Before enamelled copper wire reaches the brake wheel of a winding machine, it runs between two soft faces. They wipe off dust and give a light drag, so that the wire does not slip on the wheel. This part is one such face; two make a pair.

- Datum: axis of an M5 stud that passes through the pair. The wire runs straight up, 8 mm in front of it.
- One face is backed by a fixed block, the other by a sliding plate. Each is stuck to its backing, so that the sliding one follows its plate. The block reaches 18 mm in front of the axis and 13 mm above and below it.
- An upright wall stands 14 mm behind the axis, and the sliding face must pass it freely.
- The wire's line is 6 mm from the fixed block.
- A spring presses the pair together with about 17 N.
- Wire up to 0.8 mm thick, at up to 10 m/s. Its enamel must not be scratched.
- Replaced weekly. New machines need 240 a year, spares extra.

Wool felt wipes the wire and gives way round it without marking the enamel. The pad is 6 mm thick, so the pair meets on the wire's line. A 0.8 mm wire sinks about 0.4 mm into each pad and leaves plenty of felt behind it.

The outline is 31 × 26 mm with 2 mm corners. It reaches 18 mm in front of the stud, level with the block, but only 13 mm behind it. That leaves 1 mm to the upright wall, so the sliding pad does not catch when it is pulled back for threading.

The stud's hole is 5.5 mm, and its edge stays 5.25 mm from the wire's line, so the wire always runs on whole felt. At a friction of 0.2 on both sides the drag is at most 2 × 0.2 × 17 = 7 N, since part of the spring's force goes from felt to felt.

The felt is bought with a self-adhesive back, which holds each pad to its block or plate. The pad is flat, and its outline is the same above and below the stud. It can be turned over, so one cut shape serves all four places. Laser cutting needs no die, which suits the 240 pads for new machines.

The model, in CadQuery:

```python
"""Felt pad. The stud's axis runs along x at y = 248, z = 0; the front is toward -y."""

import cadquery as cq

WIRE_Y = 240  # the wire's line
FELT_STUD_Y = WIRE_Y + 8
FELT_Y = (WIRE_Y - 10, WIRE_Y + 22)

thickness = 6
length = FELT_Y[1] - 1 - FELT_Y[0]

result = (
    cq.Workplane("XY", origin=(0, FELT_Y[0] + length / 2, 0))
    .box(thickness, length, 26)
    .edges("|X")
    .fillet(2)
    .faces(">X")
    .workplane(origin=(0, FELT_STUD_Y, 0))
    .hole(5.5)
)
```
